A cat toy's lamps and circuit board sit under a see-through top, which should let the glow out, hide the board and survive a 50 N paw. It comes up from inside through a 90.4 mm hole in a 2.4 mm shell whose top is at z = 64 (mm above the floor), and is held against three bosses with 1.6 mm pilots that end at z = 57.5, at radius 50.5 and 30°, 150° and 270°, while ribs at 0°, 120° and 240°, radius 42.9 to 44.4, offer a landing at z = 55.3. Inside it must clear a lamp cover of radius 19.5 up to z = 80.6 and plugs with their leads out to radius 37 at z = 74; outside it may reach z = 100, and 100,000 are needed each year.

Light, a hidden board and a paw's weight point to polycarbonate, tinted smoke-dark and injection moulded. The shape is half an ellipse, 90 mm across and 29 high, on a 7.5 mm skirt. It tops out at z = 92 and clears the lamp cover by 9 mm. The wall is 2.2 mm at the crown and in the skirt, and 2.14 at its thinnest between them.

Three tabs, 2 mm thick with 2.3 mm holes, meet the bosses from below. Each widens from 7 mm at the screw to 17.6 where it meets the skirt, which spreads the bending into the rim.

The tabs can carry the cat. Over the 5.4 mm from skirt to screw they bend about 0.04 mm when all three share the 50 N, and 0.13 when one takes it all, at some 25 MPa where polycarbonate yields at about 60. The rim ends at z = 55.5, just 0.2 mm above the ribs, so a heavier tread, or flex in the shell, sets the skirt on the ribs before the tabs yield. The skirt leans 0.7° for the mould and keeps about 0.2 mm of gap in the hole.

The model, in FreeCAD:

```python
"""Dome."""

import math

import FreeCAD as App
import Part
from FreeCAD import Vector

HEIGHT = 92
DOME_R, DOME_H = 45, 29
DOME_WALL, DOME_FOOT, DOME_TAB, DOME_TAB_ROOT, DOME_SCREW_R = 2.2, 55.5, 2, 20, 50.5
DRAFT = 0.7
LEAN = math.tan(math.radians(DRAFT))
SMALL_HOLE = 2.3
DOME_ANGLES = (270, 30, 150)


def cupola(r, h, skirt, foot):
    """Half an ellipsoid on a drafted skirt that stands on z = foot."""
    spring = foot + skirt
    ellipse = Part.Ellipse(Vector(r, 0, spring), Vector(0, 0, spring + h), Vector(0, 0, spring))
    arc = Part.ArcOfEllipse(ellipse, 0, math.radians(89)).toShape()
    crown = Vector(r * math.cos(math.radians(89)), 0, spring + h * math.sin(math.radians(89)))
    lines = Part.makePolygon([
        crown,
        Vector(0, 0, crown.z),
        Vector(0, 0, foot),
        Vector(r + LEAN * skirt, 0, foot),
        Vector(r, 0, spring),
    ])
    profile = Part.Face(Part.Wire([arc] + lines.Edges))
    return profile.revolve(Vector(0, 0, 0), Vector(0, 0, 1), 360)


def ears(angles, inner, screw_r, width, z, thickness, root=0):
    """Round-ended tabs with screw holes; they may widen to their root."""
    half = max(root, width) / 2
    start, end = Vector(screw_r, -width / 2, z), Vector(screw_r, width / 2, z)
    tip = Part.Arc(start, Vector(screw_r + width / 2, 0, z), end).toShape()
    sides = Part.makePolygon([end, Vector(inner, half, z), Vector(inner, -half, z), start])
    ear = Part.Face(Part.Wire([tip] + sides.Edges)).extrude(Vector(0, 0, thickness))
    ear = ear.cut(Part.makeCylinder(SMALL_HOLE / 2, thickness + 2, Vector(screw_r, 0, z - 1)))
    return [ear.rotated(Vector(0, 0, 0), Vector(0, 0, 1), angle) for angle in angles]


skirt = HEIGHT - DOME_H - DOME_FOOT
dome = cupola(DOME_R, DOME_H, skirt, DOME_FOOT)
dome = dome.multiFuse(
    ears(DOME_ANGLES, DOME_R - DOME_WALL, DOME_SCREW_R, 7, DOME_FOOT, DOME_TAB, DOME_TAB_ROOT)
).removeSplitter()
dome = dome.cut(cupola(DOME_R - DOME_WALL, DOME_H - DOME_WALL, skirt, DOME_FOOT))

result = dome.removeSplitter()
Part.show(result)
```
